Two small wheels swing down under a stair climber to carry it over the top step. This is the hub that joins their arms and turns on a fixed 16 mm shaft. Measure from the machine's middle.
- The shaft is held in side plates 169 mm out on either side.
- A flanged bush at each end runs on the shaft: 16 mm bore, 22 mm outside, 13 mm long behind a flange 3 mm thick and 28 mm across.
- Arms of 6 mm plate sit at 93 to 99 mm and 133 to 139 mm on both sides.
- An actuator pulls the right pair with 11.5 kN. Each wheel carries 2.25 kN on a 173 mm arm, so the left one is driven through the hub.
- Step edges pass 39 mm below the axis.
- Yearly need: 200.

The left wheel's torque, 2.25 kN × 173 mm = 389 N m, has to cross the machine through this part, and the actuator bends it near the right bush. A thick round tube takes both.

With S355 tube of 36 mm and an 8 mm wall, the torsion is 47 MPa. The 11.5 kN acts about 43 mm from the middle of the right bush and makes some 430 N m, or about 100 MPa of bending.

The 20 mm bore clears the shaft by 2 mm all round, so only the bushes touch it. It also leaves 1 mm a side for the 22 mm seats. They are 17 mm deep and are made after the arms are welded on, bored in line to 21.7 mm and then reamed, because welding pulls a tube out of line and a reamer only follows the hole it finds. Sawn to 331 mm, the tube leaves 0.5 mm of play beyond each bush flange.

The model, in CadQuery:

```python
"""Swing tube."""

import math
import cadquery as cq

PLATE = 6
LEAD_IN = 0.5
WELDED_PLAY = 0.5  # at each side of a welded frame that turns in another
TRACK_X = 215
BEAM_W = 80
KNEE_X = TRACK_X - BEAM_W / 2 - PLATE  # inner face of a side plate that holds the shaft
SWING_TUBE_D = 36
SWING_TUBE_WALL = 8
BUSH_D = 22
BUSH_FLANGE_T = 3
BUSH_L = 13
SWING_TUBE_X = KNEE_X - BUSH_FLANGE_T - WELDED_PLAY
REAMER_LEAD = 0.5


def bush_seat(d, end, depth):
    core = d / 2 - 0.15
    deep = depth + REAMER_LEAD
    return (
        cq.Workplane("XZ")
        .polyline([
            (0, end),
            (d / 2 + LEAD_IN, end),
            (d / 2, end - LEAD_IN),
            (d / 2, end - depth),
            (core, end - depth),
            (core, end - deep),
            (0, end - deep - core / math.tan(math.radians(59))),
        ])
        .close()
        .revolve(360, (0, 0), (0, 1))
    )


d = SWING_TUBE_D
wall = SWING_TUBE_WALL
length = 2 * SWING_TUBE_X
seat = bush_seat(BUSH_D, SWING_TUBE_X, BUSH_L + 4)

result = (
    cq.Workplane("XY", origin=(0, 0, -length / 2))
    .circle(d / 2)
    .circle(d / 2 - wall)
    .extrude(length)
    .cut(seat)
    .cut(seat.mirror("XY"))
)
```
